We need 6,000 of these a year. Two of them guide the slide of a short linear axis and also hold its end blocks apart.

Measured from mid-length, the rod stands on the floors of two blind 14.02 mm seats, 126 mm away at each end, and is free over the middle 182 mm. An M6 screw reaches 12.5 mm into each end and pulls with 5 kN. The pair of rods alone keeps the blocks parallel.

Recirculating ball bushes for a 14 h6 shaft run on it, and TPU wipers with a 13.75 mm lip are pushed over its end. Each rod carries 25 N at mid-span. The same section must serve a later version with 382 mm free, bending no more than 0.1 mm. Dry indoor air.

Balls running on the rod call for a hard surface, while the M6 threads need metal that can be tapped. Hardened shafting has both: a hard skin and a soft core. It is sawn to length, and its ends are faced to 252 mm. Rods are paired within 0.02 mm, because their length alone sets the blocks parallel.

The rod is ground to 13.98 mm, and 0.01 mm of hard chrome all round brings it to 14 h6 and protects it from rust.

Over 382 mm on simple supports, 25 N bend it by 0.073 mm, inside the 0.1 mm.

The threads are 15 mm deep for 12.5 mm of screw, in core holes of 18 mm, with 4 mm of steel round them. End chamfers, 0.5 across and 1 along, bring the tip to 13 mm, so it enters the 13.75 mm wiper lip without cutting it.

The part in FreeCAD (millimetres):

```python
"""Guide rod. As ground, before its chrome."""

import FreeCAD as App
import Part
from FreeCAD import Vector

STROKE = 100
BLOCK_L = 45
SLIDE_L = 70
ROD_D, CHROME = 14, 0.01  # h6 over the hard chrome
ROD_CHAMFER = (0.5, 1)  # across, along: leads into the seats and past the wipers
COVER_T = 1.5
BUFFER_H = 1.5
BLOCK_Y = (STROKE + SLIDE_L + BLOCK_L) / 2 + 2 * (COVER_T + BUFFER_H)  # middle of each block, and its pulley
ROD_SEAT_DEEP = 35  # the rods' ends bear on the seats' floors, which sets the blocks' distance
ROD_L = 2 * (BLOCK_Y - BLOCK_L / 2 + ROD_SEAT_DEEP)  # paired within 0.02
LEAD_IN = 0.3
ROD_SCREW_D = 6
ROD_THREAD_DEEP, ROD_CORE_D, ROD_CORE_DEEP = 15, 5, 18  # in the rods' soft core


def turned(*points):
    """The solid of a closed (radius, z) profile turned about Z."""
    corners = [Vector(x, 0, z) for x, z in points]
    profile = Part.Face(Part.makePolygon(corners + corners[:1]))
    return profile.revolve(Vector(0, 0, 0), Vector(0, 0, 1), 360)


def bore(d, deep, sink=LEAD_IN):
    """The room of a hole with a lead-in chamfer; its mouth is at z = 0."""
    return turned((0, 0), (0, -deep), (d / 2, -deep), (d / 2, -sink), (d / 2 + sink, 0))


def on_face(point, normal):
    return App.Placement(point, App.Rotation(Vector(0, 0, 1), normal))


r, end = ROD_D / 2 - CHROME, ROD_L / 2
across, along = ROD_CHAMFER
rod = turned((0, -end), (r - across, -end), (r, along - end), (r, end - along), (r - across, end), (0, end))
for way in (1, -1):
    point, normal = Vector(0, 0, way * end), Vector(0, 0, way)
    thread = bore(ROD_SCREW_D, ROD_THREAD_DEEP)
    thread.Placement = on_face(point, normal)
    rod = rod.cut(thread)
    rod = rod.cut(Part.makeCylinder(ROD_CORE_D / 2, ROD_CORE_DEEP, point, Vector(0, 0, -way)))

result = rod
Part.show(result)
```
